Along the left edge of a robot's 2 mm deck, this part holds a roll hoop, an antenna and half of a load. Distances are along the rail from the deck's middle, rearward positive.

M4 × 8 screws come up through the deck at ±30 and ±82 mm. The hoop is 6 mm rod, 96 mm high over the deck, with legs at −90 and 0 mm whose spacing scatters by up to 1 mm. If the robot rolls over, 63 N may push the hoop's top sideways. The antenna's threaded jack, 6.35 mm across, rises through the deck at 72 mm and reaches 20 mm above it, of which its nut and the antenna need 8 mm. A 2.3 kg instrument, shared with a second rail, is bolted on from above at 30 and 82 mm with M4. 200 a year, used in damp and mud.

The jack leaves 20 − 8 = 12 mm for the rail, so I saw it from 12 mm square 6061 bar, 200 mm long, and anodise it black.

The hoop's legs stand in sockets that run through to the deck. The front one is round, 6.1 mm, and locates the hoop; an M5 screw in the rail's end clamps it. The middle one is a slot of 6.1 × 8.1 mm, which takes the scatter in the legs' spacing. An M3 set screw presses that leg against the slot's flank. A second round socket at +90 mm stays free for an add-on.

The deck's screws enter 6 mm. At 30 and 82 mm the thread runs right through, which leaves 6 mm at the top for the instrument. The two front holes are blind.

In a roll-over, 63 N × 96 mm = 6 N m tips the rail about its edge, 6 mm from the screws: 1000 N. The two front screws are nearest the hoop and may take most of it, up to 500 N each.

The model, in CadQuery:

```python
"""Antenna rail."""

import cadquery as cq

BREAK = 0.5  # lead-in chamfers
RAIL = 12
RAIL_L = 200
PAYLOAD_HOLES, RAIL_TAP, RAIL_DRILL = (30, 82), 7.3, 10.3  # the rear screw holes are tapped through: M4 on 52 x 90 for a load's bracket
RAIL_SCREWS = [way * x for way in (-1, 1) for x in PAYLOAD_HOLES]
HOOP_SPAN = 90
SOCKET_D, SOCKET_SLOT = 6.1, 2  # the middle socket is a slot along the rail, which takes a hoop whose span is 1 over or under
RAIL_SOCKETS = (-HOOP_SPAN, HOOP_SPAN)  # the round ones: the front one locates the hoop, the rear one is free for the optional wheelie bar
ANTENNA_X = 72
SMA_HOLE = 6.5


def rail_holes(antenna):
    """The screw holes as (x, tapped through); the right rail lies end for end."""
    return [(x, (x > 0) == antenna) for x in RAIL_SCREWS]


antenna = True

bar = (
    cq.Workplane("XY")
    .box(RAIL_L, RAIL, RAIL, centered=(True, True, False))
    .faces(">Z")
    .workplane(origin=(0, 0, 0))
    .slot2D(SOCKET_SLOT + SOCKET_D, SOCKET_D)
    .cutThruAll()
)
bar = bar.faces(">Z").edges("not(<X or >X or <Y or >Y)").chamfer(BREAK)
bar = (
    bar.faces(">Z")
    .workplane(origin=(0, 0, 0))
    .pushPoints([(x, 0) for x in RAIL_SOCKETS])
    .cskHole(SOCKET_D, SOCKET_D + 2 * BREAK, 90)
)
for x, through in rail_holes(antenna):
    screw = cq.Workplane("XY", origin=(x, 0, 0))
    bar = bar.cut(screw.circle(2).extrude(RAIL if through else RAIL_TAP))  # M4
    bar = bar.cut(screw.circle(1.65).extrude(RAIL_DRILL - 1))
for end in ("<X", ">X"):
    bar = bar.faces(end).workplane(origin=(0, 0, RAIL / 2)).hole(5, RAIL_L / 2 - HOOP_SPAN)  # M5 clamp screws
bar = bar.faces("<Y").workplane(origin=(0, 0, RAIL / 2)).hole(3, RAIL / 2)  # M3 set screw, which presses the hoop's rear leg against the slot's flank
if antenna:
    bar = bar.faces(">Z").workplane(origin=(ANTENNA_X, 0, 0)).hole(SMA_HOLE)

result = bar
```
